- **Job:** one of two identical arms of hand tongs for wet preserving jars; the other is turned over about x.
- **Datum:** midway between the pivots; x toward the jaw, y along the pivot axis.
- **Pivots:** 3 mm rivets at y = ±36.5, passing through 3.2 mm of metal, both arms together.
- **Grip:** a 70 mm long roller, centred at x = -91.5, z = -6.85, axis along y. Its bore is 4.5 mm at the mouths, 4.24 mm at 15 mm depth. It goes on after the arm is finished.
- **Jaw:** carries a 1 mm soft skin beyond x = 20; grips 100 to 130 mm from the pivots.
- **Jars:** bands 72 and 89 mm, necks 66 and 83 mm.
- **Load:** 40 N at the roller, no permanent bend.
- **Room, with skin:** 95 mm wide, 30 mm to either side of the pivot plane.
- **Mass:** 65 g at most.
- **Surroundings:** boiling water, steam.
- **Quantity:** 400,000 a year.

The arm needs a grip, two pivots and a jaw, and one bent wire gives all three. The roller's bore takes 4 mm wire. At 40 N the worst section, beside the jaw side of the flats, sees about 260 MPa. That calls for cold-drawn stainless 304 with 500 MPa proof stress; softened wire would bend.

A rivet hole would nearly sever round wire, so each leg is swaged to 1.6 x 8.4 mm, leaving 2.6 mm beside a 3.2 mm hole. Both flats sit toward the same side (-y), so a second arm turned over laps onto them.

The legs are closer together than the wide band, so a knee 70.5 mm from the pivot takes them round it. The bow leans 49 degrees; upright, it would reach 31.7 mm with its skin, past the 30 mm limit.

The wire ends stay unjoined, 40 mm apart, so the legs can spring open for the roller. Bending comes first, then swaging, drilling, tumbling and polishing.

The part in CadQuery (millimetres):

```python
"""Frame."""

from math import cos, radians, sin, tan
import cadquery as cq

WIRE_D = 4
BEND_R, KNEE_R = 6, 12  # centre-line radii: corners, knees
PIVOT_SPAN, HANDLE_SPAN, JAW_SPAN = 73, 80, 77  # between the legs
CROSS = 16  # slant of the legs through the pivot
SPLAY_AT, HANDLE_KNEE_AT, JAW_KNEE_AT = 18, 47, 70.5  # along that slant, from the pivot
HANDLE_ARM = 91.5
RETURN_L, RETURN_ANGLE = 42.5, 22  # from the jaw knee back toward the other jaw
BOW_LEAN = 49  # of its plane, which the legs enter by a reverse kink
BOW_SIDE_R, BOW_CROWN_R = 30, 44
BOW_TOE, CROWN_TOE = 25, 50  # the wire toes in: as it leaves the kink, and where the crown begins
BOW_SIDE_AT = 11.5  # from the kink to where the side's tangents meet
STUB_L = 15  # wire end inside the roller
END_CHAMFER = 0.5
FLAT_T = 1.6
FLAT_AT = 0.5  # its middle, from the pivot toward the jaw
FLAT_STEPS = [(8, 8.4), (10.5, 7.8), (12, 6.4)]  # (distance from its middle, width)
SHOULDER_AT = 13.5  # round again
HOLE_D = 3.2
ROLLER_D = 13.5
ROLLER_L = 70
ROLLER_GAP = 0.2  # between the two when shut, taken up by their play on the wire


def tilted(x, y, angle):
    """The vector (x, y, 0) with its x direction raised by an angle toward +z."""
    return cq.Vector(x * cos(radians(angle)), y, x * sin(radians(angle)))


SLANT = tilted(1, 0, CROSS)
LEG = cq.Vector(0, PIVOT_SPAN / 2, 0)
FLAT_Y = (FLAT_T - WIRE_D) / 2
ROLLER_AT = cq.Vector(-HANDLE_ARM, 0, -(ROLLER_D + ROLLER_GAP) / 2)
JAW_KNEE = LEG + SLANT * JAW_KNEE_AT
JAW_CORNER = JAW_KNEE + tilted(RETURN_L, (JAW_SPAN - PIVOT_SPAN) / 2, -RETURN_ANGLE)
LEAN = tilted(1, 0, BOW_LEAN)
BOW_SIDE = JAW_CORNER + tilted(
    BOW_SIDE_AT * cos(radians(BOW_TOE)), -BOW_SIDE_AT * sin(radians(BOW_TOE)), BOW_LEAN
)
BOW_APEX = cq.Vector(BOW_SIDE.x, 0, BOW_SIDE.z) + LEAN * (BOW_SIDE.y / tan(radians(CROWN_TOE)))  # where the crown's tangents meet
FLAT_PLANES = [cq.Plane(at + SLANT * FLAT_AT, xDir=(0, 1, 0), normal=SLANT) for at in (LEG, -LEG)]


def both_legs(leg):
    """Corners and bend radii of a centre line that runs down one leg, round the bow and up the other."""
    leg = [*leg, (JAW_KNEE, KNEE_R), (JAW_CORNER, BEND_R), (BOW_SIDE, BOW_SIDE_R)]
    corners, radii = zip(*leg, (BOW_APEX, BOW_CROWN_R), *[(cq.Vector(p.x, -p.y, p.z), r) for p, r in leg[::-1]])
    return corners, radii[1:-1]


FRAME_LINE = both_legs([
    (ROLLER_AT + cq.Vector(0, ROLLER_L / 2 - STUB_L, 0), 0),
    (ROLLER_AT + cq.Vector(0, HANDLE_SPAN / 2, 0), BEND_R),
    (SLANT * -HANDLE_KNEE_AT + cq.Vector(0, HANDLE_SPAN / 2, 0), KNEE_R),
    (LEG - SLANT * SPLAY_AT, KNEE_R),
])


def make_rod(line, diameter):
    corners, radii = line
    edges = []
    start = corners[0]
    for before, corner, after, radius in zip(corners, corners[1:], corners[2:], radii):
        way_in = (corner - before).normalized()
        way_out = (after - corner).normalized()
        setback = radius * tan(way_in.getAngle(way_out) / 2)
        bend_start = corner - way_in * setback
        bend_end = corner + way_out * setback
        edges.append(cq.Edge.makeLine(start, bend_start))
        edges.append(cq.Edge.makeTangentArc(bend_start, way_in, bend_end))
        start = bend_end
    edges.append(cq.Edge.makeLine(start, corners[-1]))
    return (
        cq.Workplane(cq.Plane(corners[0], normal=corners[1] - corners[0]))
        .circle(diameter / 2)
        .sweep(cq.Wire.assembleEdges(edges))
    )


def make_flat():
    """The swaged length of a leg, along z."""
    sections = [cq.Wire.makeCircle(WIRE_D / 2, cq.Vector(0, 0, SHOULDER_AT), cq.Vector(0, 0, 1))]
    for at, width in [*FLAT_STEPS[::-1], (0, FLAT_STEPS[0][1])]:
        reach = (width - FLAT_T) / 2
        spine = cq.Wire.makePolygon([cq.Vector(-reach, 0, 0), cq.Vector(0, 0, 0), cq.Vector(reach, 0, 0)])
        slot = spine.offset2D(FLAT_T / 2)[0]
        sections.append(slot.moved(cq.Location(cq.Vector(FLAT_Y, 0, at), cq.Vector(0, 0, 1), 90)))
    half = cq.Solid.makeLoft(sections, True)
    return cq.Workplane(obj=half).mirror("XY", union=True)


def make_swaged_wire():
    flat = make_flat().val()
    wire = make_rod(FRAME_LINE, WIRE_D).faces("%PLANE").edges().chamfer(END_CHAMFER)
    for plane in FLAT_PLANES:
        wire = wire.cut(cq.Workplane(plane).box(2 * WIRE_D, 2 * WIRE_D, 2 * SHOULDER_AT))
        wire = wire.union(cq.Workplane(obj=flat.moved(cq.Location(plane))))
    return wire


pivot_hole = cq.Workplane("XZ").circle(HOLE_D / 2).extrude(PIVOT_SPAN, both=True)

result = make_swaged_wire().cut(pivot_hole)
```
